Two headlamps and a grille need a carrier in the nose of a small quadcopter. Datum: craft centre line, y rearward, z above ground.
- Lamps: clear 3 mm LEDs, 5.2 mm long with their 3.8 × 1 mm flange, facing forward at x ±26.2, z 19.8, put in from behind. Their light should be gathered forward.
- Grille: between x ±22, its rim's back at y −58.7, with two 3 mm pegs at x ±12, z 19.8 that end at y −57.8.
- Lower shell: floor at z 14.4, with ribs that stop the frame at y −57.6.
- Upper shell: closes down over the lamp areas, out to x ±30.6, along a slope from z 23.6 at y −62.5 to z 27.2 at y −57.6.
- A radio aerial on film, 31 × 7 mm, sticks to the back at z 20.5 and must not be screened.
- No load beyond handling. 60,000 a year.

The aerial rules out metal, and the shells already hold the frame from above, below and behind. It is therefore one ABS moulding that the shells trap, without screws.

Two lamp seats, 4.9 mm deep, are joined by a flat plate 1.1 mm thick. The seats' tops follow the 36° slope, so the upper shell holds them down. The plate's back gives the film aerial a flat face.

Each lamp shines through a 3.1 mm hole into a cone that opens to 6.2 mm over 2.4 mm. The LED's own dome gathers the light: it stands 0.8 mm out of the cone, which turns only some stray side light forward. Behind the cone stands a ring 4.7 mm across, on which the LED's flange rests. A level hollow that ended at the flange would let the seat sink as it cools: the corners round the cone would be 3.4 mm thick, and the solid wedge between hollow and slope up to 4 mm high, against walls of about 1 mm. The hollow therefore runs on round the cone to 1 mm behind the seat's front, and its roof follows the slope 1 mm below it. That leaves 1 mm side walls and a 0.8 mm wall round the cone; the thickest spots, where walls meet, are about 1.4 mm. Between ring and side wall 0.8 mm is kept for the mould's steel.

Two sockets with 3.15 mm bores take the grille's pegs for cementing. Cones and seats open forward and hollows backward, so two mould halves drawn fore and aft form everything without a slide.

The model, in build123d:

```python
"""Nose frame."""

from math import atan2, cos, radians, tan
from build123d import *

WALL = 1.0
PLATE = 1.1
DRAFT = 1.0
PLAY = 0.15
SEAM = 14.4
NOSE_Y, SEAT_BACK, TAIL_Y = -65, -57.6, 63
HULL = [(17, NOSE_Y, 8), (30.6, SEAT_BACK, 2), (31.8, -34, 30), (32.8, -3, 6), (28.8, 5, 2), (31.3, 24, 20), (29, 48, 20), (26.5, TAIL_Y, 5)]
SEAT_FRONT, SEAT_X, SEAT_TOP, SEAT_SLOPE = -62.5, 22, 23.6, 36
LAMP_X, LAMP_Z, REFLECTOR_D, REFLECTOR_DEPTH = 26.2, 19.8, 6.2, 2.4
CONE_WALL = 0.8
GRILLE_TOP = 25.6
GRILLE_PEG_X = 12
GRILLE_PEG_D = 3


def lean(height, draft=DRAFT):
    return abs(height) * tan(radians(draft))


def oblong(x0, x1, y0, y1, r=0):
    return [(x0, y0, r), (x1, y0, r), (x1, y1, r), (x0, y1, r)]


def outline(corners, z, inset=0, tilt=(0, 0)):
    """The wire through counter-clockwise corners (x, y, radius), set in by inset, at height z, tilted about x and y."""
    ends, edges = [], []
    for k, (x, y, r) in enumerate(corners):
        here = Vector(x, y)
        a, b = (here - Vector(*corners[k - 1][:2])).normalized(), (Vector(*corners[(k + 1) % len(corners)][:2]) - here).normalized()
        turn, inward = atan2(a.cross(b).Z, a.dot(b)), Vector(-a.Y - b.Y, a.X + b.X).normalized()
        here, side = here + inward * (inset / cos(turn / 2)), 1 if turn > 0 else -1
        r = max(r - side * inset, 0.2) if r else 0
        run = r * tan(abs(turn) / 2)
        ends.append((here - a * run, here + inward * (side * r * (1 / cos(turn / 2) - 1)), here + b * run, r))
    for k, (start, middle, end, r) in enumerate(ends):
        edges.append(Edge.make_line(ends[k - 1][2], start))
        if r:
            edges.append(Edge.make_three_point_arc(start, middle, end))
    return Wire(edges).moved(Location((0, 0, z), (*tilt, 0)))


def stack(corners, *levels):
    """A solid through one outline at several levels (z, inset[, tilt]): drafted walls and their chamfers."""
    return Solid.make_loft([outline(corners, *level) for level in levels], ruled=True)


def drafted(corners, z0, z1, inset=0, draft=DRAFT):
    """A prism that narrows from z0 toward z1."""
    return stack(corners, (z0, inset), (z1, inset + lean(z1 - z0, draft)))


def turned(profile, at=(0, 0)):
    """A solid of revolution about z from (radius, z) points."""
    face = Face(Wire.make_polygon([(r, 0, z) for r, z in profile]))
    return Solid.revolve(face, 360, Axis.Z).moved(Location((*at, 0)))


def peg(d, z0, z1, at=(0, 0), draft=DRAFT):
    """A boss or a core pin, d across at z0, that narrows toward z1."""
    return turned([(0, z0), (d / 2, z0), (d / 2 - lean(z1 - z0, draft), z1), (0, z1)], at)


def both_sides(shape):
    return [shape, shape.mirror(Plane.YZ)]


def seat_height(y):
    return SEAT_TOP + (y - SEAT_FRONT) * tan(radians(SEAT_SLOPE))


def along_y(shape):
    """Stands a shape that is drawn with its x and y across the nose, and its z pointing forward."""
    return shape.rotate(Axis.X, 90)


def lamp_pocket():
    """The hollow behind a lamp seat, one wall inside its front, its sides and its slope."""
    levels = []
    for y in (SEAT_BACK + 1, SEAT_FRONT + WALL):
        corners = oblong(SEAT_X + WALL, HULL[1][0] - WALL, SEAM + WALL, seat_height(y) - WALL / cos(radians(SEAT_SLOPE)), 0.6)
        levels.append(outline(corners, -y, lean(y - SEAT_BACK - 1)))
    return along_y(Solid.make_loft(levels, ruled=True))


def lamp_funnel():
    """The wall round the cone, and the ring behind it that the lamp's flange lies on; drawn solid."""
    neck, end = -SEAT_FRONT - REFLECTOR_DEPTH, -SEAT_FRONT - WALL / 2
    ring, flare = 1.55 + CONE_WALL, atan2(REFLECTOR_D / 2 - 1.55, REFLECTOR_DEPTH)
    mouth = REFLECTOR_D / 2 + CONE_WALL / cos(flare) - WALL / 2 * tan(flare)
    return along_y(turned([(0, neck - WALL), (ring, neck - WALL), (ring + 0.02, neck - CONE_WALL * tan(flare / 2)), (mouth, end), (0, end)], (LAMP_X, LAMP_Z)))


back, front, outer = -SEAT_BACK, -SEAT_FRONT, HULL[1][0]
seat = Solid.make_loft([outline(oblong(SEAT_X, outer, SEAM, seat_height(SEAT_BACK), 0.6), back), outline(oblong(SEAT_X + 0.1, outer - 0.1, SEAM + 0.1, SEAT_TOP, 0.6), front)], ruled=True)
reflector = turned([(0, back), (1.55, back), (1.55, front - REFLECTOR_DEPTH), (REFLECTOR_D / 2, front), (0, front)], (LAMP_X, LAMP_Z))
with BuildPart() as frame:
    add(both_sides(along_y(seat)))
    add(along_y(drafted(oblong(-SEAT_X - 0.5, SEAT_X + 0.5, SEAM + 0.05, GRILLE_TOP - 1), back, back + PLATE)))
    add(both_sides(lamp_pocket()), mode=Mode.SUBTRACT)
    add(both_sides(lamp_funnel()))
    add(both_sides(along_y(reflector)), mode=Mode.SUBTRACT)
    add(both_sides(along_y(peg(GRILLE_PEG_D + PLAY + 2 * PLATE, back + PLATE / 2, back + GRILLE_PEG_D + 0.3, (GRILLE_PEG_X, LAMP_Z)))))  # sockets of the grille's pegs
    add(both_sides(along_y(peg(GRILLE_PEG_D + PLAY, back - 1, front, (GRILLE_PEG_X, LAMP_Z), 0))), mode=Mode.SUBTRACT)

result = frame.part
```
